A dial gauge on the front of a vacuum pump has to be joined to a soft hose of 5 mm outside and 3 mm bore. Measured back from the gauge's shoulder, its stem has 8 mm of G1/8 male thread (9.73 x 0.907), then a plain nose 8 mm across that ends at 10 mm. The rear panel is 51.8 mm behind the shoulder, and the hose must also turn in that space.

The pump pulses 50 times a second and the pointer must not flutter, so your part also houses a porous plastic disc, 4 mm across and 2 mm thick, that all the air must pass. It sees 75 kPa of vacuum, air and water vapour. We need 3,000 a year.

Thread, disc seat and hose end all share one axis, so this is a turned part. C360 brass cuts cleanly and stands damp air. The stock is 14 mm hexagon, which gives the spanner its flats and leaves 2.1 mm of wall outside the thread.

The G1/8 socket is tapped 11 mm deep with 1.5 mm of run-out, so the stem's nose stops 2.5 mm short of the disc. The disc presses into a 3.8 mm seat, 0.2 mm under its own size, so air can't slip round it. A 1.7 mm bore leads on.

The barb is 8 mm long with two teeth of 4 mm on a 3.3 mm root. That stretches the 3 mm hose by a third at the crests and leaves 0.8 mm of brass round the bore. Overall length is 24 mm, which leaves 27.8 mm for the hose to turn.

The model, in OpenSCAD:

```openscad
// Gauge adapter.

$fn = 96;

G18_D = 9.73;
G18_CORE = 8.8;
G18_MOUTH = 10;
ADAPTER_AF = 14;
ADAPTER_L = 16;
ADAPTER_TAP = 11;
TAP_ROOM = 1.5;
SNUBBER_T = 2;
SNUBBER_SEAT = 3.8;
GAUGE_BARB = [3.3, 4, 8, 2];  // hose 5 x 3: root, crest, length, teeth
GAUGE_BORE = 1.7;
eps = 0.01;

// A profile of [radius, z] points, revolved about z.
module turned(points) {
    rotate_extrude() polygon(points);
}

// A hexagon with its corners turned off at 30 degrees.
module hexagon(af, z0, z1) {
    drop = af / 4 * tan(30) / 2;
    face = af / 2 - 0.2;
    beyond = face + af / 8;
    intersection() {
        translate([0, 0, z0])
            linear_extrude(z1 - z0)
                circle(r = af / 2 / cos(30), $fn = 6);
        turned([[0, z0], [face, z0], [beyond, z0 + drop], [beyond, z1 - drop], [face, z1], [0, z1]]);
    }
}

// A barb that stands on z, from its tip down. The backs of the teeth slope at 45 degrees.
module hose_barb(barb, z) {
    root = barb[0];
    crest = barb[1];
    length = barb[2];
    teeth = barb[3];
    pitch = length / (teeth + 0.5);
    back = (crest - root) / 2;
    turned([
        [0, z + length],
        [root / 2, z + length],
        for (k = [1:teeth]) each [
            [crest / 2, z + length - k * pitch + back],
            [root / 2, z + length - k * pitch]
        ],
        [root / 2, z - eps],
        [0, z - eps]
    ]);
}

// G1/8, tapped three pitches deeper than its mate goes in.
module pipe_socket(tap) {
    turned([
        [0, -eps],
        [G18_MOUTH / 2, -eps],
        [G18_MOUTH / 2, 0],
        [G18_D / 2, (G18_MOUTH - G18_D) / 2],
        [G18_D / 2, tap],
        [G18_CORE / 2, tap],
        [G18_CORE / 2, tap + TAP_ROOM],
        [0, tap + TAP_ROOM]
    ]);
}

module adapter() {
    difference() {
        union() {
            hexagon(ADAPTER_AF, 0, ADAPTER_L);
            hose_barb(GAUGE_BARB, ADAPTER_L);
        }
        pipe_socket(ADAPTER_TAP);
        translate([0, 0, -eps])
            cylinder(d = SNUBBER_SEAT, h = ADAPTER_TAP + TAP_ROOM + SNUBBER_T + eps);
        translate([0, 0, -eps])
            cylinder(d = GAUGE_BORE, h = ADAPTER_L + GAUGE_BARB[2] + 2 * eps);
    }
}

adapter();
```
